Spent air leaves our drill through the foot of the handle, around the hose inlet. This part closes the foot and spreads the air so that it doesn't come out as one jet.

Datum: the inlet's axis at the handle's base plane. The foot has an oval recess, 2.5 mm deep, reaching 34 mm in front of the axis and 14.5 behind, 23.4 wide, inside a 1.5 mm rim. The air arrives in front of the inlet. The inlet's 18 mm shank passes through, and its hexagon, 19 across flats, starts 11.5 mm below the base; it is screwed in after this part. A solid rib in the casting, 5.8 mm wide, lies 14 mm in front of the axis if you need an anchor.

Leave at least 65 mm² open. The air is cold and oily, and the drill gets put down on its foot. 20,000 a year.

I mould it in PA6-GF30, which stands oil and knocks, and which lets one piece be plate, collar and grille.

The plate fills the recess with 0.2 mm to spare. Below it hangs a collar of 25.5 mm, wider than the plate, so it rests on the rim at both sides. The collar is 11 mm long and ends 0.5 mm short of the hexagon. Ribs 1 mm thick stand inside it around the shank and break the air into narrow streams. The slots between them open about 75 mm², and three 3 mm holes in the plate add 21.

The air arrives only from the front, so the ribs start below the plate and a channel 1.3 mm deep leads air round to the back. One countersunk tapping screw into the casting's rib holds the part, reached through a well in the front of the collar. Walls are drafted, and the collar's is 1.6 mm.

CAD program (FreeCAD, mm):

```python
"""Diffuser. z = 0 is the handle's base; the collar hangs below it."""

import FreeCAD as App
import Part
from FreeCAD import Vector
from math import cos, radians, sin, tan

HANDLE = [(0, -35.5, 16, 13.2, 3), (14, -32, 13.5, 13.1, 3.2), (30, -31, 12.5, 13, 3.4), (48, -29.5, 11.5, 12.7, 3.7), (66, -27.5, 10.5, 12.4, 4), (84, -26.5, 10, 12.1, 4)]
BACK_FULLNESS = 2.8  # 2 is an ellipse
RIM = 1.5
RECESS = 2.5
SCREW_AT = -14
SCREW_D = 2.9
SCREW_HEAD = 5.5
COLLAR_D, COLLAR_H, COLLAR_WALL, COLLAR_RIBS, VENTS, VENT_D = 25.5, 11, 1.6, 20, [(-21.5, 6), (-21.5, -6), (-29, 0)], 3
RIB_DROP, CHANNEL_X, CHANNEL_DEPTH = 3.5, -17, 1.3  # the ribs start below the plate, and a channel in it leads the air all round the inlet
INLET_D = 18
UP = Vector(0, 0, 1)
DOWN = Vector(0, 0, -1)


def polar(r, angle):
    return r * cos(radians(angle)), r * sin(radians(angle))


def oval(height, front, back, half, fullness, grow=0):
    """A section of the handle, fuller than an ellipse, in the base's frame."""
    points = []
    for c, s in (polar(1, 90 + 11.25 * k) for k in range(32)):
        n = fullness if c < 0 else BACK_FULLNESS
        reach = (abs(c) ** n + abs(s) ** n) ** (-1 / n)
        points.append(Vector((front + back) / 2 + ((back - front) / 2 + grow) * reach * c, (half + grow) * reach * s, height))
    curve = Part.BSplineCurve()
    curve.interpolate(Points=points, PeriodicFlag=True, Parameters=[float(k) for k in range(33)])
    # the seam goes where the collar's room breaks through the plate's side
    curve.insertKnot(29.7)
    curve.setOrigin(sum(knot < 30 for knot in curve.getKnots()))
    curve.scaleKnotsToBounds(0, 32)
    return Part.Wire([curve.toShape()])


def drafted(x, top, r, height, taper):
    """A round post that hangs from top and narrows downwards by taper degrees."""
    end = r - height * tan(radians(taper))
    return Part.makeCone(r, end, height, Vector(x, 0, top), DOWN)


def rectangle(x, z, length, width):
    """A rectangular wire centred on (x, 0, z)."""
    a, b = length / 2, width / 2
    return Part.makePolygon([Vector(x - a, -b, z), Vector(x + a, -b, z), Vector(x + a, b, z), Vector(x - a, b, z), Vector(x - a, -b, z)])


inner = COLLAR_D / 2 - COLLAR_WALL
plate = Part.makeLoft([oval(z, *HANDLE[0][1:], -RIM - 0.2 - 0.3 * z) for z in (0, RECESS)], True)

channel = Part.makeBox(
    2 * COLLAR_D, COLLAR_D, CHANNEL_DEPTH, Vector(CHANNEL_X, -COLLAR_D / 2, RECESS - CHANNEL_DEPTH)
).cut(Part.makeCylinder(SCREW_HEAD / 2 + 1.4, CHANNEL_DEPTH, Vector(SCREW_AT, 0, RECESS), DOWN))
part = plate.cut(channel).fuse(drafted(0, 0, COLLAR_D / 2, COLLAR_H, 1))

room = drafted(0, RECESS, inner, COLLAR_H + RECESS, 0.6).cut(
    drafted(SCREW_AT, RECESS, SCREW_HEAD / 2 + 2.2, COLLAR_H + RECESS, -0.6)
)
rib_length = 2 * inner - INLET_D - 0.8
rib_growth = 2 * COLLAR_H * tan(radians(0.6))
rib_top = RECESS - RIB_DROP
rib = Part.makeLoft(
    [
        rectangle(inner, rib_top, rib_length, 1),
        rectangle(inner, rib_top - COLLAR_H, rib_length + rib_growth, 1 + rib_growth),
    ],
    True,
    True,
)
for k in range(COLLAR_RIBS):
    room = room.cut(rib.rotated(Vector(0, 0, 0), UP, 360 * k / COLLAR_RIBS))
part = part.cut(room)

# the inlet is turned to keep its seam away from the screw post
inlet = drafted(0, RECESS, INLET_D / 2 + 0.4, COLLAR_H + RECESS, 0.6).rotated(Vector(0, 0, 0), UP, 180)
part = part.cut(inlet)

screw_well = Part.makeCone(SCREW_HEAD / 2 + 0.2, SCREW_HEAD / 2 + 0.7, COLLAR_H, Vector(SCREW_AT, 0, 0), DOWN)
part = part.cut(screw_well)
part = part.cut(Part.makeCylinder((SCREW_D + 0.3) / 2, RECESS, Vector(SCREW_AT, 0, 0)))
part = part.cut(Part.makeCone(SCREW_HEAD / 2, 0, SCREW_HEAD / 2, Vector(SCREW_AT, 0, 0)))
for x, y in VENTS:
    part = part.cut(Part.makeCylinder(VENT_D / 2, RECESS, Vector(x, y, 0)))

result = part.removeSplitter()
Part.show(result)
```
